An inspection drone has a USB-C socket on its left flank for accessories. When nothing is plugged in, something has to keep rain and dust out of it.

- The socket's mouth is 8.4 × 2.6 mm with fully rounded ends, 6.2 mm deep.
- Its face is 12 × 6 mm, also with rounded ends, and stands about 1 mm proud of a 12.2 × 6.2 mm hole in the hull. The glued joint round it should be sheltered too.
- It must stay in through vibration and rotor wash, and come out by hand without a tool.
- It lives outdoors, in sun and frost.
- 20,000 a year, one for each aircraft.

The bung has to grip a plain mouth that offers no catch, so it must be elastic. Silicone keeps its spring in frost and sun. It is pressed in a simple mould that parts under the head.

The tongue is 8.9 × 3.1 mm, which is 0.5 mm more than the mouth both in width and in height. The tongue goes in 3 mm, about half the depth, so it stays clear of the socket's floor. The socket's own contact tongue is about 6.7 × 0.7 mm and stands in the middle of the mouth. A solid bung would strike it and couldn't go in the full 3 mm, so the bung has a slot for it, 7 × 0.8 mm and 3 mm deep from the tip, which a blade in the mould forms. Then 2.3 mm of silicone lies in the 1.9 mm that the contact tongue leaves of the mouth's height, a squeeze of 17%. Across the width, 1.9 mm lies in 1.7 mm, a squeeze of 11%. That squeeze both seals and holds.

The head is 15 × 8 mm and 1.2 mm thick. It reaches 1.4 mm past the hull's hole at the ends and 0.9 mm along the sides, which shelters the glued joint and leaves an edge for a fingernail.

CAD program (CadQuery, mm):

```python
"""Port bung. Closes a USB-C socket that is not in use; its tongue is slotted for the socket's contact tongue, and squeezed by 17%."""

import cadquery as cq

PORT_SIZE = (12, 6)

bung = (
    cq.Workplane("XY")
    .box(PORT_SIZE[0] + 3, PORT_SIZE[1] + 2, 1.2, centered=(True, True, False))
    .edges("|Z")
    .fillet(3)
)
tongue = cq.Workplane("XY").slot2D(8.9, 3.1).extrude(-3)
# for the socket's contact tongue, 6.7 x 0.7
slot = (
    cq.Workplane("XY", origin=(0, 0, -3))
    .box(7, 0.8, 3, centered=(True, True, False))
    .edges("|Z")
    .fillet(0.2)
)

result = bung.union(tongue).cut(slot)
```
